A pluggable transceiver needs a conducting skin that closes its frame from below and earths it to the cage all round, 500,000 times a year. The frame is 13.14 x 8.14, its underside 0.18 above the skin's, but for a 4 wide foot at x 14.35 to 15.62, which stands only 0.12 above it, presses on the skin's floor and so earths the frame to the skin; the cage is 14 x 8.95 inside, and the skin must measure 13.5 x 8.5 from the stop at x 8 to the rear at x 55.5. The frame offers side notches at x 24.0 to 25.45, up to z 6.0; top channels at y ±4.85 to ±5.5, from x 21.6, down to z 7.85; and top pockets 0.4 deep at x 12.5, y ±2.65. Leave free a 9.6 wide label on top from x 21 (sunk 0.05 below the frame's top), the latch below (±5 wide to x 9.6, then a 2.6 wide post at x 10.5 on an arm ending at 13.3), and the host's connector below from x 45.1; drag in the cage should stay well under 12.5 N.

Skin and contact springs can be one piece if the strip is springy, so I take half-hard 304, 0.10 mm thick. A progressive die cuts and forms it and closes it over a mandrel, with the seam on top.

Contact comes from six fingers on top, three on each side, and two arches. The side fingers stand 14.19 mm apart when free, so a 14 mm cage presses each in by 0.09. The top fingers give 0.09 too, and the arches 0.15, their tips dipping into the frame's pockets. They push the floor onto the cage, so the fourth side needs no fingers. With stiff roots each finger, about 2 mm long, presses with at most 0.9 N and each arch with 0.7 N; with the floor's reaction that makes 19 N, so 5.7 N of drag at a friction of 0.3, less than half the limit. The fingers reach at most 710 MPa, under the strip's yield of 760. The thin wall gives at their roots and lowers both, but I can't count on that. A 0.15 mm strip would press 3.4 times as hard: 19 N of drag, 6.5 N over the limit, and 1,060 MPa. Nor may the fingers stand out further: pressed in by 0.11, the top ones would reach 830 MPa even in the thin strip.

The thin strip would leave the frame 0.08 of play on every side, and its foot 0.02 clear of the skin's floor. So I ask the frame's designer for 0.05 more on all four sides and on the foot. That makes the frame 13.24 x 8.24, its underside 0.13 and its foot 0.07 above the skin's underside, and the foot presses on the floor again.

The top opens round the label in a vee, which ends at x 21 and reaches the label's full width at x 20.8, so the label is free. If the vee ended at x 22.6, it would reach that width only at x 22.25, and the skin would lap the label's two front corners. The skin slides clear over the label because that is sunk. The opening's edges turn down into the channels. One tab on each side is pressed about 0.55 mm into its notch after fitting, so no screw is needed. The floor is notched round the latch and ends at x 43.85 in a flap bent up at 45°, which leads it over the cage's floor.

CAD program (CadQuery, mm):

```python
"""Cover."""

import math

import cadquery as cq

WIDTH, HEIGHT, STOP_X = 13.5, 8.5, 8.0
LENGTH = STOP_X + 47.5
POST_X = LENGTH - 45
T, BEND_R, SEAM = 0.1, 0.2, 0.25  # a thicker strip drags too hard in the cage
CORNER_R = BEND_R + T
COVER_X, FINGER_ROOT, FINGER_W, SKIRT_Z = STOP_X + 0.05, 10.2, 1.5, 0.9
SIDE_PITCH, TOP_PITCH, RELIEF = 2.2, 2.1, 0.3
SIDE_FINGER_Z = [2.4 + n * SIDE_PITCH for n in range(3)]
TOP_FINGER_Y = [(n + 0.5) * TOP_PITCH for n in range(3)]
ARCH_Y, ARCH_W, ARCH_GAP, ARCH_FRONT, ARCH_ROOT = 2.65, 1.9, 0.45, 11.25, 16.7
VEE_X, VEE_END, LIP_X, LIP_Y, RELIEF_Y = 18.2, 21.0, 24.0, 5.2, 6.1  # the vee clears the label's front corners
TAB_X, TAB_W, TAB_GAP, TAB_ROOT, TAB_SLOT_Z = 24.8, 1.2, 0.55, 5.9, 4.15
SLOT_X, SLOT_L, SLOT_H, SLOT_Z, WINDOW_TOP, HOLE_D = 42.2, 2.0, 0.6, 2.4, 1.15, 1.5
BOTTOM_END, FLAP_W, NICK_X, NICK_R, HEEL_X, HEEL_Z, HEEL_R = 43.85, 11.6, 50.5, 0.3, 53.4, 3.6, 0.7
BOTTOM_X, BOTTOM_GAP = 10.0, 11.6  # front edge of the bottom
SIDE_FINGER = (0.1, [(10.5, 1.0, 1.8)])  # the SFP cage of 14 x 8.95 presses each finger in by 0.09
TOP_FINGER = (0.05, [(16.5, 0.4, 1.85)])
ARCH = (0.8, [(26, 1.0, 0.65), (-54, 2.0, 0.65), (26, 0.4, 0.2)])  # and each arch by 0.15
LIP = (0.1, [(-90, BEND_R, 0.2)])
FLAP = (0.05, [(-45, 0.2, 0.95)])
TAB = (0.05, [(-35, 0.2, 0.9)])  # drawn as pressed in after fitting; the die leaves it flat
ARM_W = 4.4
ARM_END = 13.3
SPINE_W = 1.4
FORK_Y = ARM_W / 2 + 0.3


def span(u0, u1, v0, v1):
    """The corners of a rectangle."""
    return [(u0, v0), (u1, v0), (u1, v1), (u0, v1)]


def shape(*corners):
    """A flat outline from corners (u, v) or (u, v, radius)."""
    points = [c[:2] for c in corners]
    sketch = cq.Sketch().polygon(points + points[:1])
    for u, v, r in (c for c in corners if len(c) == 3):
        sketch = sketch.vertices(cq.selectors.NearestToPointSelector((u, v, 0))).fillet(r).reset()
    return sketch


def mirrored(half):
    """A whole outline from its half at +y."""
    return [(x, -y, *r) for x, y, *r in half] + half[::-1]


def side(y=0):
    """The plane of side outlines (x, z) at y; it faces -y."""
    return cq.Workplane("XZ", origin=(0, y, 0))


def step(station, length, turn=0.0):
    """The next station (u, v, heading), at the end of a line or of the chord of an arc."""
    u, v, heading = station
    way = heading + turn / 2
    return (u + length * math.cos(way), v + length * math.sin(way), heading + turn)


def leaf(plane, root, heading, form, outward=1):
    """The edge view of a bent leaf, from its root in the middle of the sheet."""
    flat, bends = form
    path = [(*root, math.radians(heading))]
    path.append(step(path[-1], flat))
    for angle, radius, length in bends:
        turn, r = math.radians(angle * outward), radius + T / 2
        start = path[-1]
        middle = step(start, 2 * r * math.sin(abs(turn) / 4), turn / 2)
        end = step(start, 2 * r * math.sin(abs(turn) / 2), turn)
        path += [middle, end, step(end, length)]

    left = [(u - T / 2 * math.sin(a), v + T / 2 * math.cos(a)) for u, v, a in path]
    right = [(u + T / 2 * math.sin(a), v - T / 2 * math.cos(a)) for u, v, a in path]
    outline = plane.moveTo(*left[0]).lineTo(*left[1])
    for i in range(2, len(path), 3):
        outline = outline.threePointArc(left[i], left[i + 1]).lineTo(*left[i + 2])
    outline = outline.lineTo(*right[-1])
    for i in range(len(path) - 3, 1, -3):
        outline = outline.lineTo(*right[i + 1]).threePointArc(right[i], right[i - 1])
    return outline.lineTo(*right[0]).close()


def bottom_opening():
    """Half of the bottom's front edge: room for the latch, and the notch round its arm."""
    return [(COVER_X, BOTTOM_GAP / 2), (BOTTOM_X, BOTTOM_GAP / 2, 0.2), (BOTTOM_X, FORK_Y, 0.2), (POST_X + 0.1, FORK_Y, 0.5), (ARM_END + 0.3, SPINE_W / 2 + 0.3, 0.2)]


def corner_relief(finger):
    """The notch round the sleeve's upper corner, from the last finger on."""
    edge = finger + FINGER_W / 2
    return shape((0, edge), (FINGER_ROOT + RELIEF, edge, RELIEF), (FINGER_ROOT + RELIEF, WIDTH), (0, WIDTH))


wall, top, side_gap, top_gap = (WIDTH - T) / 2, HEIGHT - T / 2, SIDE_PITCH - FINGER_W, TOP_PITCH - FINGER_W
lip = LIP_Y + CORNER_R + LIP[0]

# sleeve
bore = (
    cq.Workplane("XY", origin=(COVER_X, 0, T))
    .box(LENGTH - COVER_X, WIDTH - 2 * T, HEIGHT - 2 * T, centered=(False, True, False))
    .edges("|X").fillet(BEND_R)
)
cover = (
    cq.Workplane("XY", origin=(COVER_X, 0, 0))
    .box(LENGTH - COVER_X, WIDTH, HEIGHT, centered=(False, True, False))
    .edges("|X").fillet(CORNER_R)
    .cut(bore)
)

# sides: slits between the fingers, the tab's slot, slot and window, the cut-away for the host's connector
left, right = TAB_X - TAB_W / 2 - TAB_GAP, TAB_X + TAB_W / 2 + TAB_GAP
side_cut = (
    side(WIDTH / 2)
    .placeSketch(shape(*span(0, FINGER_ROOT, SKIRT_Z, HEIGHT))).extrude(CORNER_R)
    .pushPoints([(FINGER_ROOT, z - SIDE_PITCH / 2) for z in SIDE_FINGER_Z])
    .circle(side_gap / 2).extrude(CORNER_R)
    .moveTo(0, 0).placeSketch(corner_relief(SIDE_FINGER_Z[-1])).extrude(CORNER_R)
    .moveTo(0, 0)
    .placeSketch(shape((left, TAB_SLOT_Z, 0.6), (right, TAB_SLOT_Z, 0.6), (right, TAB_ROOT), (left, TAB_ROOT)))
    .extrude(CORNER_R)
    .pushPoints([(left + TAB_GAP / 2, TAB_ROOT), (right - TAB_GAP / 2, TAB_ROOT)])
    .circle(TAB_GAP / 2).extrude(CORNER_R)
    .pushPoints([(SLOT_X, SLOT_Z)]).slot2D(SLOT_L, SLOT_H).extrude(CORNER_R)
    .moveTo(0, 0)
    .placeSketch(shape((SLOT_X - SLOT_L / 2, -WINDOW_TOP), (SLOT_X + SLOT_L / 2, -WINDOW_TOP),
                       (SLOT_X + SLOT_L / 2, WINDOW_TOP, 0.25), (SLOT_X - SLOT_L / 2, WINDOW_TOP, 0.25)))
    .extrude(CORNER_R)
    .moveTo(0, 0)
    .placeSketch(shape((BOTTOM_END, 0), (LENGTH + 1, 0), (LENGTH + 1, HEIGHT), (LENGTH, HEIGHT), (LENGTH, HEEL_Z, HEEL_R),
                       (HEEL_X, HEEL_Z, 0.3), (HEEL_X, SKIRT_Z, HEEL_R), (BOTTOM_END, SKIRT_Z)))
    .extrude(CORNER_R)
    .pushPoints([(NICK_X, SKIRT_Z)]).circle(NICK_R).extrude(CORNER_R)
)
cover = cover.cut(side_cut).cut(side_cut.mirror("XZ"))

# top: slits between the fingers, seam, the opening for the label, windows of the arches
left, right = ARCH_Y - ARCH_W / 2 - ARCH_GAP, ARCH_Y + ARCH_W / 2 + ARCH_GAP
top_cut = (
    cq.Workplane("XY", origin=(0, 0, HEIGHT))
    .placeSketch(shape((0, 0), (LENGTH, 0), (LENGTH, lip), (LIP_X, lip), (LIP_X, RELIEF_Y, 0.2), (VEE_END, RELIEF_Y, 0.2),
                       (VEE_END, LIP_Y), (VEE_X, SEAM / 2), (FINGER_ROOT, SEAM / 2), (FINGER_ROOT, WIDTH), (0, WIDTH)))
    .extrude(-CORNER_R)
    .pushPoints([(FINGER_ROOT, y - TOP_PITCH / 2) for y in TOP_FINGER_Y])
    .circle(top_gap / 2).extrude(-CORNER_R)
    .moveTo(0, 0).placeSketch(corner_relief(TOP_FINGER_Y[-1])).extrude(-CORNER_R)
    .moveTo(0, 0)
    .placeSketch(shape((ARCH_FRONT, left, 0.3), (ARCH_ROOT, left), (ARCH_ROOT, right), (ARCH_FRONT, right, 0.3)))
    .extrude(-CORNER_R)
    .pushPoints([(ARCH_ROOT, left + ARCH_GAP / 2), (ARCH_ROOT, right - ARCH_GAP / 2)])
    .circle(ARCH_GAP / 2).extrude(-CORNER_R)
)
cover = cover.cut(top_cut).cut(top_cut.mirror("XZ"))

# bottom: open at the latch and at the rear, where a flap leads it over the cage's floor
bottom_cut = (
    cq.Workplane("XY")
    .placeSketch(shape(*mirrored(bottom_opening()))).extrude(T)
    .moveTo(0, 0).placeSketch(shape(*span(BOTTOM_END, LENGTH, -WIDTH, WIDTH))).extrude(T)
    .pushPoints([(SLOT_X, 0)]).circle(HOLE_D / 2).extrude(T)
)
cover = cover.cut(bottom_cut)
cover = cover.union(leaf(side(), (BOTTOM_END, T / 2), 0, FLAP, -1).extrude(FLAP_W / 2, both=True))

# earthing fingers and arches, which the cage presses in; the tabs and lips that lock into the body
leaves = [leaf(side(y), (FINGER_ROOT, top), 180, TOP_FINGER, -1).extrude(FINGER_W / 2, both=True) for y in TOP_FINGER_Y]
leaves += [
    leaf(cq.Workplane("XY", origin=(0, 0, z)), (FINGER_ROOT, wall), 180, SIDE_FINGER, -1).extrude(FINGER_W / 2, both=True)
    for z in SIDE_FINGER_Z
]
leaves += [
    leaf(side(ARCH_Y), (ARCH_ROOT, top), 180, ARCH, -1).extrude(ARCH_W / 2, both=True),
    leaf(cq.Workplane("YZ", origin=(TAB_X, 0, 0)), (wall, TAB_ROOT), -90, TAB).extrude(TAB_W / 2, both=True),
    leaf(cq.Workplane("YZ", origin=(LIP_X, 0, 0)), (lip, top), 180, LIP, -1).extrude(LENGTH - LIP_X),
]
for spring in leaves:
    cover = cover.union(spring).union(spring.mirror("XZ"))

result = cover
```
